- The hinged inner end of a spray boom's wing on a drone. The wing lies level in flight and swings 90° up for transport.
- Datum: pivot axis; distances run outward along the level wing.
- Bracket: slot 10.05 mm wide, floor 9 mm below the pivot, cheeks ending 12 mm from it on top and outside, the corner between rounded to 12 mm.
- An M6 screw is the pivot and squeezes the cheeks.
- Two friction washers, 16 × 6.4 × 1 mm, fill the slot's sides.
- Wing tube: 19.05 mm outside, 17.25 mm bore, starting at 15.2 mm, with an M3 cross bolt at 32 mm, vertical when level.
- Load: wing weight gives 0.9 N m; landing at 3 g gives 2.7 N m.
- Must stop at level and at upright.
- Pesticide mist; 240 a year.

The bracket offers two stops, and one turned piece can use both. Its inner end is 18 mm thick with a ball nose of 9 mm radius. Level, it lies on the slot's floor; as the wing swings, the round nose turns without jamming on it.

A 19 mm shoulder stands 12.1 mm from the pivot. It passes the cheeks' rounded corner with 0.1 mm to spare and lands on their flat tops about 0.7° past upright.

Flats milled to 8 mm make the tongue. With two 1 mm washers it fills 10 mm of the 10.05 mm slot, so the cheek needs to spring very little to grip. At the floor's outer edge, 2.7 N m on the tongue's section, 8 mm wide and 18 mm high with rounded ends, gives about 7 MPa.

A spigot of 17.15 mm enters the tube for 30 mm, with 0.1 mm for adhesive, and a 3.4 mm hole takes the bolt. The pivot hole is 6.2 mm.

6061-T6 bar is turned, milled, drilled in a jig and anodised.

The part in CadQuery (millimetres):

```python
"""Wing root. The pivot axis is y; z runs outward along the wing, and x is vertical when the wing is level."""

import cadquery as cq

TUBE_D, TUBE_WALL = 19.05, 0.9  # the wing tube
BOND = 0.1
M3_CLEAR = 3.4
SIDES = (1, -1)
PIVOT_HOLE = 6.2
WING_TONGUE = 8
WING_NOSE = 9
WING_SHOULDER = 12.1
WING_COLLAR = 15
WING_SCREW_AT = 32
WING_SPIGOT = 45
COLLAR_R = 19 / 2
SPIGOT_R = (TUBE_D - 2 * TUBE_WALL - BOND) / 2
SPIGOT_CHAMFER = 0.5
NOSE_FLAT = 0.01  # keeps the nose arc just off the axis

root = (
    cq.Workplane("XZ")
    .moveTo(0, -WING_NOSE)
    .lineTo(NOSE_FLAT, -WING_NOSE)
    .tangentArcPoint((WING_NOSE, -NOSE_FLAT), relative=False)
    .lineTo(WING_NOSE, WING_SHOULDER)
    .lineTo(COLLAR_R, WING_SHOULDER)
    .lineTo(COLLAR_R, WING_COLLAR)
    .lineTo(SPIGOT_R, WING_COLLAR)
    .lineTo(SPIGOT_R, WING_SPIGOT - SPIGOT_CHAMFER)
    .lineTo(SPIGOT_R - SPIGOT_CHAMFER, WING_SPIGOT)
    .lineTo(0, WING_SPIGOT)
    .close()
    .revolve(360, (0, 0, 0), (0, 1, 0))
)

cheeks = (
    cq.Workplane("XY", origin=(0, 0, WING_SHOULDER))
    .pushPoints([(0, side * (WING_TONGUE / 2 + TUBE_D / 2)) for side in SIDES])
    .rect(2 * TUBE_D, TUBE_D)
    .extrude(-2 * TUBE_D)
)
pivot = cq.Workplane("XZ").circle(PIVOT_HOLE / 2).extrude(TUBE_D, both=True)
screw = (
    cq.Workplane("YZ", origin=(0, 0, WING_SCREW_AT))
    .circle(M3_CLEAR / 2)
    .extrude(TUBE_D, both=True)
)

result = root.cut(cheeks).cut(pivot).cut(screw)
```
